- Closes the gearbox that moves a toy dog's legs, and carries the left ends of its axles.
- Datum: the split plane, x toward the tail, y up, z toward this side.
- Output sleeve, 10 mm across, turns at (32, 70) and ends at z = 15.9. On the same axis turns a gear, 26.6 mm across, up to z = 14.1.
- Two steel pins, 2 mm across, end at z = 16: at (7.45, 73.52), with a gear at most 16 mm across, up to z = 7.9, and at (16.21, 65.77), with a gear at most 19 mm across, up to z = 14. The second pushes sideways with up to 27 N.
- A 130 motor, 20.1 × 15.1 × 25 mm, lies along x on the split at y = 63.3, its front face at x = -0.55.
- Torso posts for mounting meet this part at z = 1.6, at (47.8, 59.2) and (8, 87).
- A moving link passes at z = 18.8. The heads of its end screws reach in to z = 17.2; they swing within 9.5 mm of (32, 70) and within 18 mm of (-25, 76.5). Loose wires cross the roof beside it.
- Greased, indoors. 100,000 a year.

Everything lies on or across the split, so a tub that opens there can be moulded in ABS without slides. The room is 14.4 mm deep, with 1.5 mm side walls and a 2 mm floor.

- **Pins:** they are held fast in the other half, so here they get 2.04 mm holes with lead-ins, which guide this half on. The second pin bears on about 1.1 mm of hole between the chamfers: 27 N / 2.2 mm² = 12 MPa. Small caps outside close the holes and end at z = 17.2, clear of the link. The heads of its screws reach in as far, but swing past beside the caps, which stay 14 mm from (32, 70) and 30 mm from (-25, 76.5).
- **Sleeve:** it runs in a plain 10.25 mm bore.
- **Motor:** a rib across the front holds its bearing boss, and a notch frees the rear bearing and terminals.
- **Screws:** two posts, webbed to the wall, take the screws that close the box. Two 1.6 mm tabs lie on the torso posts.
- **Wires:** a fence on the roof, 12 mm long, keeps them off the link.

The part in FreeCAD (millimetres):

```python
"""Gearbox left."""

import math
import FreeCAD as App
import Part
from FreeCAD import Vector

WALL = 2.0
CASE_WALL = 1.6
RIB = 1.4
DRAFT = 0.6
PILOT = 1.7
PASS_HOLE = 2.5
POST_D = 4.4
LEAD_IN = 0.5  # chamfer at the mouths of seats and bores
PIN_BOSS = 4.4
PIN_SEAT = 2.04
HIP = (32, 70)
MOTOR_L = 25
MOTOR_BOSS = (6.1, 1.6)
MOTOR_TABS_X = 6.6
MODULE = 0.5
OUTPUT_MODULE = 0.7
MESH_PLAY = 0.05
PINION_TEETH = 10
PINION_SHIFT = 0.3
WORM_D = 5
HIP_MESH_AT = 8
HIP_WORM_TEETH, MIDDLE_TEETH, OUTPUT_TEETH = 30, 36, 36
MIDDLE_ANGLE = 195
HIP_WORM_ANGLE = 138.5
CASE_DEPTH = (-10.5, 14.4)
CASE_ROOF = 84
FENCE = (12, 2.2)
CASE_ROOM = [(-25.5, 55.7), (38, 55.7), (46.4, 64), (46.4, 76), (38, CASE_ROOF), (24, CASE_ROOF), (12, 82.3), (2.8, 82.3), (-1.3, 78), (-1.3, 71.3), (-25.5, 71.3)]
CASE_SCREWS, CASE_MOUNTS = [(45, 83.2), (-30.2, 68.8)], [(47.8, 59.2), (8, 87)]
MIDDLE_X = (3.8, 7.5, 14)
SLEEVE_D = 10


def sin(angle):
    return math.sin(math.radians(angle))


def cos(angle):
    return math.cos(math.radians(angle))


def tan(angle):
    return math.tan(math.radians(angle))


def toward(at, far, angle):
    return at[0] + far * cos(angle), at[1] + far * sin(angle)


def bearing(a, b):
    return math.degrees(math.atan2(b[1] - a[1], b[0] - a[0]))


def peg(at, start, end, d, draft=DRAFT):
    """A round post or hole along z, d across at start and widening toward end."""
    height = abs(end - start)
    base, axis = Vector(*at, start), Vector(0, 0, math.copysign(1, end - start))
    if not draft:
        return Part.makeCylinder(d / 2, height, base, axis)
    return Part.makeCone(d / 2, d / 2 + height * tan(draft), height, base, axis)


def slab(at, start, end, size, turn=0, draft=DRAFT):
    """A rib or slot along z, of that size at start and widening toward end."""
    grow = 2 * abs(end - start) * tan(draft)
    wires = []
    for z, g in ((start, 0), (end, grow)):
        x, y = (size[0] + g) / 2, (size[1] + g) / 2
        wire = Part.makePolygon([Vector(-x, -y, 0), Vector(x, -y, 0), Vector(x, y, 0), Vector(-x, y, 0), Vector(-x, -y, 0)])
        wire.Placement = App.Placement(Vector(*at, z), App.Rotation(Vector(0, 0, 1), turn))
        wires.append(wire)
    return Part.makeLoft(wires, True, True)


def pilot(at, mouth, floor):
    """A drafted hole for a tapping screw."""
    return peg(at, floor, mouth, PILOT - abs(floor - mouth) * tan(DRAFT))


def lead_in(at, mouth, inward, size, deep=LEAD_IN):
    """The chamfer at the mouth of a round hole, which leads inward (1 or -1) along z."""
    return peg(at, mouth + inward * (deep + 0.1), mouth - inward * 0.1, size - 0.2, 45)


def centres(a, b, module=MODULE):
    return module * ((a + b) / 2 + 0.95 * PINION_SHIFT * (PINION_TEETH in (a, b))) + MESH_PLAY


MIDDLE_AT = toward(HIP, centres(OUTPUT_TEETH, PINION_TEETH, OUTPUT_MODULE), MIDDLE_ANGLE)
HIP_WORM_GEAR_AT = toward(MIDDLE_AT, centres(MIDDLE_TEETH, PINION_TEETH), HIP_WORM_ANGLE)
HIP_MOTOR_AT = (HIP_WORM_GEAR_AT[0] - HIP_MESH_AT, HIP_WORM_GEAR_AT[1] - centres(HIP_WORM_TEETH, WORM_D / MODULE))

GEARBOX_PINS = [(HIP_WORM_GEAR_AT, -1.7, MIDDLE_X[1] + 0.6), (MIDDLE_AT, MIDDLE_X[0] - 0.2, MIDDLE_X[2] + 0.2)]  # where, and the faces of its two bosses
GEARBOX_PIN = (-8, 24)


def case_outline(by, z):
    """The room's outline at height z, grown all round with sharp corners."""
    points = [Vector(x, y, z) for x, y in CASE_ROOM]
    sides = [(b - a).normalize() for a, b in zip(points, points[1:] + points[:1])]
    normals = [Vector(s.y, -s.x, 0) for s in sides]
    corners = [p + (m + n) * (by / (1 + m.dot(n))) for p, m, n in zip(points, normals[-1:] + normals[:-1], normals)]
    return Part.makePolygon(corners + corners[:1])


def case_prism(by, end, start=0):
    """The gearbox's room, grown all round and narrowing from the split."""
    return Part.makeLoft([case_outline(by - abs(z) * tan(DRAFT), z) for z in (start, end)], True, True)


def case_notches():
    """Openings toward the split: the motor's rear bearing and terminals, and on the roof the wires' channel."""
    x, y = HIP_MOTOR_AT
    roof = CASE_ROOF + CASE_WALL
    return [Part.makeCylinder((MOTOR_BOSS[0] + 0.1) / 2, MOTOR_L + 2.5 + 2.2, Vector(x - MOTOR_L - 2.5, y, 0), Vector(1, 0, 0)),
            slab((x - MOTOR_L - 1.5, y), MOTOR_TABS_X + 1.2, -1, (2.8, 3.6)),
            slab((HIP[0] - 1, roof + 2.4), CASE_DEPTH[1], -1, (FENCE[0] + 2, 4))]


depth = CASE_DEPTH[1]
case = case_prism(CASE_WALL + 0.1, depth + WALL)
case = case.multiFuse([peg(at, 0, CASE_WALL, 2 * 3.6, 0) for at in CASE_SCREWS + CASE_MOUNTS]).removeSplitter()

for at in CASE_SCREWS:  # posts, each webbed to the wall
    web = bearing(at, HIP)
    case = case.multiFuse([peg(at, 8, CASE_WALL - 0.5, POST_D),
                           slab(toward(at, POST_D / 2 + 0.5, web), 7.5, CASE_WALL - 0.5, (3, POST_D - 2), web)]).removeSplitter()
case = case.multiFuse([peg(at, depth + WALL + 0.8, depth + 1, PIN_BOSS) for at, *_ in GEARBOX_PINS]).removeSplitter()  # caps over the pins' seats
case = case.fuse(slab((HIP[0] - 1, CASE_ROOF + CASE_WALL + FENCE[1] / 2 - 0.5), depth + WALL, 0, (FENCE[0], FENCE[1] + 1))).removeSplitter()  # keeps the wires off the link

case = case.cut([pilot(at, -1, 9) for at in CASE_SCREWS])
case = case.cut([peg(at, -3, 3, PASS_HOLE, 0) for at in CASE_MOUNTS])
case = case.cut(case_prism(0.2, depth)).removeSplitter()

case = case.fuse(slab((HIP_MOTOR_AT[0] + 0.8, HIP_MOTOR_AT[1] - 2.5), 0, depth + 0.5, (RIB - 0.2, 12))).removeSplitter()  # holds the motor's front bearing
case = case.cut(case_notches()).removeSplitter()
case = case.multiFuse([peg(at, face, depth + 0.5, PIN_BOSS) for at, _, face in GEARBOX_PINS]).removeSplitter()

for at, _, face in GEARBOX_PINS:  # pressed into the right half
    case = case.cut([peg(at, sum(GEARBOX_PIN) + 0.1, -5, PIN_SEAT, 0.3), lead_in(at, face, 1, PIN_SEAT)])
bore = SLEEVE_D + 0.25
case = case.cut([peg(HIP, 0, 20, bore, 0), lead_in(HIP, depth, 1, bore, 0.3)])

result = case.removeSplitter()
Part.show(result)
```
